A suspension arm of 10 mm steel plate swings ±5° on a fixed Ø20 shaft, and this part gives it a bearing that won't let it tilt; 120 are needed a year. Measured outwards along the shaft from the frame post's face, the plate's middle is at 55 mm, with a Ø40.2 hole for this part, and the room ends at 66 mm. Two flanged plain bushes, Ø23 outside, 15 mm long in their seat and with 1.5 mm flanges, run on the shaft, and a load of 710 N acts 80 mm out, in dust from the floor.

The load acts outside the bearing, so length matters more than wall. I make the boss 54 mm long, from 8 to 62 mm out, with a bush in each end. The bush flanges then reach 63.5 mm, inside the limit.

The bushes' middles are 54 - 15 = 39 mm apart. The load sits 45 mm outside the boss's middle, so the outer bush carries 355 + 710 x 45 / 39 ≈ 1,175 N, or 3.9 MPa on 20 x 15 mm. A 30 mm boss with the same outer end would raise that about 1.6 times.

It is turned from S235 tube, Ø40 outside to slip into the plate's hole and be welded there. Welding pulls the bore, so the Ø23 seat is reamed afterwards, in one pass for both bushes. All four edges have 0.5 mm chamfers; the inner two lead the bushes in.

The part in build123d (millimetres):

```python
"""Rocker boss. z runs along the shaft from the boss's middle, which lies 35 mm out from the post's face."""

import math
from build123d import *

BOSS_D = 40
BOSS_LENGTH = 54
BUSH_D = 23


def chamfered(profile):
    """The corners (r, z) of a turned profile; a third number is the chamfer at that corner."""
    out = []
    for before, here, after in zip(profile[-1:] + profile[:-1], profile, profile[1:] + profile[:1]):
        if len(here) == 2:
            out.append(here)
            continue
        for other in (before, after):
            f = here[2] / math.dist(here[:2], other[:2])
            out.append((here[0] + (other[0] - here[0]) * f, here[1] + (other[1] - here[1]) * f))
    return out


def half_section(profile):
    return Plane.XZ * Face(Wire.make_polygon(chamfered(profile)))


def rocker_boss_profile():
    half = BOSS_LENGTH / 2
    return [(BUSH_D / 2, -half, 0.5), (BOSS_D / 2, -half, 0.5), (BOSS_D / 2, half, 0.5), (BUSH_D / 2, half, 0.5)]


with BuildPart() as boss:
    revolve(half_section(rocker_boss_profile()), Axis.Z)

result = boss.part
```
